Something has to clamp the wrist of a prosthetic hand to its base plate and come off again for service. The wrist stands on the plate's outer face with a foot 34.8 mm across and 2 mm thick, cut through by four notches 5.8 mm wide, above which its neck is 32 mm; round the foot the plate has a collar of 39 mm outside, threaded M36 × 0.75 inside from 1.5 to 6.2 mm above that face. Leaning on the hand puts 38 N m of bending on the joint, a tool must come from above over wrist parts 36 mm across and inside a rubber cuff of 46 mm, sweat and water get there, and 1,200 are used a year.

A threaded ring that presses on the foot clamps it on every side and needs no screws in the narrow gap. It is turned from 7075-T6 and anodised against sweat.

The bore is 32.2 mm, to pass the neck. The end face bears on about 0.8 mm of the foot's rim once the edges are broken. Bending of 38 N m would bring 43 N per millimetre to an unbroken rim. The notches can cost over a third of its strength, so I reckon with 70 N, or about 88 MPa, which the alloy bears. The thread is engaged over 3.3 mm and ends in a relief groove. The 40 mm flange stays 0.3 mm off the plate's collar, so the ring always tightens on the foot.

Six notches, 11 mm wide, are milled in the flange for a tubular spanner. Their floors lie 18.1 mm from the axis, just outside the 36 mm parts that the tool has to pass, and they are open at the top.

The part in OpenSCAD (millimetres):

```openscad
// Lock ring.

$fn = 180;
eps = 0.01;

ring_thread_d = 36;
neck_d = 32;
flange_d = 40;
flange_z = [6.5, 8];
ring_z = 2;
edge = 0.3;
groove_d = 35;
groove_width = 1.2;
lock_notches = [15:60:359];
floor_r = 18.1;  // floor radius
wide = 11;       // width
corner = 1.6;    // corner

// The half section, up the outside and down the bore, its square outer edges broken.
module half_section() {
    bore = (neck_d + 0.2) / 2;
    thread = ring_thread_d / 2;
    groove = groove_d / 2;
    flange = flange_d / 2;

    polygon([
        [bore + edge, ring_z],
        [thread - edge, ring_z],
        [thread, ring_z + edge],
        [thread, flange_z[0] - groove_width],
        [groove, flange_z[0] - groove_width],
        [groove, flange_z[0]],
        [flange - edge, flange_z[0]],
        [flange, flange_z[0] + edge],
        [flange, flange_z[1] - edge],
        [flange - edge, flange_z[1]],
        [bore + edge, flange_z[1]],
        [bore, flange_z[1] - edge],
        [bore, ring_z + edge]
    ]);
}

module rounded_rectangle(size, r) {
    offset(r = r)
        square([size[0] - 2 * r, size[1] - 2 * r], center = true);
}

difference() {
    rotate_extrude()
        half_section();

    // notches for the spanner
    for (a = lock_notches)
        rotate([0, 0, a])
            translate([floor_r + 3, 0, flange_z[0] - eps])
                linear_extrude(height = flange_z[1] - flange_z[0] + 2 * eps)
                    rounded_rectangle([6, wide], corner);
}
```
